A pair of bearings, 28 mm outside, must be clamped by their outer rings in an aluminium housing, against up to 1 kN of screw thrust. The front ring's face stands 0.7 mm above the floor of a recess 46.2 mm in diameter and 3.5 mm below the housing's end face, which alone may touch the next part; four M3 threads lie on a 37 mm circle in the recess floor, and a 17 mm collar and a 17.1 mm inner ring turn in the middle. Two rubber stops can also push on this part with 500 N each, centred 18.6 mm from the axis, and the yearly need is 5,000.

The part is a 46 mm disc, turned from C45 bar and drilled in a jig. Steel keeps it stiff at 3 mm thick, which leaves it 0.5 mm below the housing's end face.

Only the outer ring may be touched. A relief 23 mm across and 0.5 mm deep clears the inner ring and the cage, and the 18 mm bore clears the turning collar by 0.5 mm all round. The 0.7 mm gap under the rim means that the screws always pull on the bearing, not on the recess floor.

Four countersunk M3 screws share the thrust: 250 N each, or 50 MPa on a 5 mm² stress area. Sunk heads leave the face flat for the rubber stops.

The model, in CadQuery:

```python
"""Bearing cover. z = 0 presses on the outer ring; the relief keeps it off the inner ring and the cage."""

import cadquery as cq

EDGE, BREAK = 0.5, 0.3  # the relief's depth, and the rim's broken edges
CLEARANCE = {3: 3.4, 4: 4.5, 5: 5.5, 6: 6.6}
SUNK_HEAD_D = 6.72
COVER_D = 46
COVER_T = 3
COVER_BORE_D = 18
COVER_RELIEF_D = 23
COVER_M = 3
COVER_PCD = 37
COVER_HOLES = [(COVER_PCD / 2 * c, COVER_PCD / 2 * s) for c, s in ((1, 0), (0, 1), (-1, 0), (0, -1))]

cover = (
    cq.Workplane("XY")
    .circle(COVER_D / 2)
    .extrude(COVER_T)
    .edges("%CIRCLE")
    .chamfer(BREAK)
    .faces(">Z")
    .workplane(origin=(0, 0, COVER_T))
    .hole(COVER_BORE_D)
    .cut(cq.Workplane("XY").circle(COVER_RELIEF_D / 2).extrude(EDGE))
    .faces(">Z")
    .workplane(origin=(0, 0, COVER_T))
    .pushPoints(COVER_HOLES)
    .cskHole(CLEARANCE[COVER_M], SUNK_HEAD_D, 90)
)

result = cover
```
